We need the tray that holds one drone battery on the landing legs. Operators swap the battery after every flight, often with gloves on, so it has to find its own way in from the front.

Datum: the middle of the tray's underside. The battery's body is 255 mm wide and 140.6 mm deep, has a 3 mm chamfer all round its underside, weighs 13.5 kg and stands on the tray. A flat back plate and a flat door close the bay, with 142 mm between their faces. Both fasten with M4 threads in the tray, 144.5 mm left and right, at 20 and 156 mm up. The door is about 170 mm high.

Hard landings double the weight, to 265 N. Rain and fertiliser dust get in and must get out again, and the battery gives off heat. Make 200 a year, two for each aircraft.

A battery that goes in and out every few minutes needs guiding over its whole depth. The tray is one folded sheet: a floor and two cheeks, 256.4 mm apart, which gives 0.7 mm a side. The cheeks' front and back edges turn outward on a 10 mm radius. At the front that curve leads the battery in; behind it, the flanges lie flat against door and back plate.

All eight M4 points sit in these flanges, outside the battery's width. The sheet is 2.5 mm, too thin for a good thread, so each gets a 5.4 mm hole for a clinch nut.

5052-H32 takes these bends without cracking and stands the weather. At 200 a year, laser and press brake need no tooling. The flanges start 12 mm up, which keeps them clear of the floor's bends.

A window in each cheek, 76 x 110 mm, lets heat out. One in the floor, 84 x 200, drops water and dirt and leaves a rim for the battery to stand on.

The part in build123d (millimetres):

```python
"""Bay tray. A floor and two cheeks that guide the pack; the cheeks' flanges turn outward, and take the screws.

The origin lies on the underside, 52 mm behind its middle; x points to the front and z up."""

from build123d import *

SIDES = (1, -1)
LEG_D = 30
BAY_H = 170
BAY_HALF = 152
BAY_OUT = 123
BAY_T = 2.5
BAY_WINDOW = (52, 88, 76, 110)  # middle and size
BAY_SCREW_Y, BAY_SCREW_LOW, BAY_SCREW_HIGH = 144.5, 20, 156
BAY_SCREWS = [(s * BAY_SCREW_Y, w) for s in SIDES for w in (BAY_SCREW_LOW, BAY_SCREW_HIGH)]
CLINCH_HOLE = 5.4
STRAP_WALL = 4
PACK_HALF = 127.5
PACK_PLAY = 0.7
CHEEK_Y, CHEEK_FLARE = PACK_HALF + PACK_PLAY, 10  # the cheeks guide the pack all the way, and turn outward on this radius to lead it in
UP = (Align.CENTER, Align.CENTER, Align.MIN)
CUT = Mode.SUBTRACT


def rod(d, start, end, mode=Mode.ADD):
    """A round boss, or with CUT a hole, from point to point."""
    way = Vector(end) - Vector(start)
    with Locations(Plane(start, z_dir=way)):
        Cylinder(d / 2, way.length, align=UP, mode=mode)


def outline(corners, plane=Plane.XY):
    """A face through corners (x, y) or (x, y, radius)."""
    points = [c[:2] for c in corners]
    if sum(a[0] * b[1] - a[1] * b[0] for a, b in zip(points, points[1:] + points[:1])) < 0:
        points.reverse()
    face = Face(Wire.make_polygon(points))
    for x, y, r in (c for c in corners if len(c) > 2):
        face = face.fillet_2d(r, [face.vertices().sort_by_distance((x, y, 0))[0]])
    return plane * face


BAY_IN = -LEG_D / 2 - STRAP_WALL
BAY_RELIEF = 12


def channel(x0, x1, y0, y1, t, r, plane):
    """A bent U of thickness t and outside radius r, open toward y1."""
    return outline([(x0, y1), (x0, y0, r), (x1, y0, r), (x1, y1), (x1 - t, y1), (x1 - t, y0 + t, r - t), (x0 + t, y0 + t, r - t), (x0 + t, y1)], plane)


FLOOR_WINDOW, WINDOW_R = (84, 200), 14

with BuildPart() as cheek:
    extrude(channel(BAY_IN, BAY_OUT, CHEEK_Y, BAY_HALF, BAY_T, CHEEK_FLARE, Plane.XY.offset(BAY_RELIEF)), BAY_H - BAY_RELIEF)
    mirror(about=Plane.XZ)
with BuildPart() as tray:
    floor = channel(-CHEEK_Y - BAY_T, CHEEK_Y + BAY_T, 0, BAY_RELIEF, BAY_T, 2 * BAY_T, Plane.YZ.offset(BAY_IN + CHEEK_FLARE))
    extrude(floor, BAY_OUT - BAY_IN - 2 * CHEEK_FLARE)
    add(cheek.part)
    with BuildSketch(Plane.XZ):
        with Locations(BAY_WINDOW[:2]):
            RectangleRounded(*BAY_WINDOW[2:], WINDOW_R)
    extrude(amount=BAY_HALF, both=True, mode=CUT)
    with BuildSketch():
        with Locations(((BAY_IN + BAY_OUT) / 2, 0)):
            RectangleRounded(*FLOOR_WINDOW, WINDOW_R)
    extrude(amount=BAY_T, mode=CUT)
    for y, w in BAY_SCREWS:
        rod(CLINCH_HOLE, (BAY_IN, y, w), (BAY_OUT, y, w), CUT)

result = tray.part
```
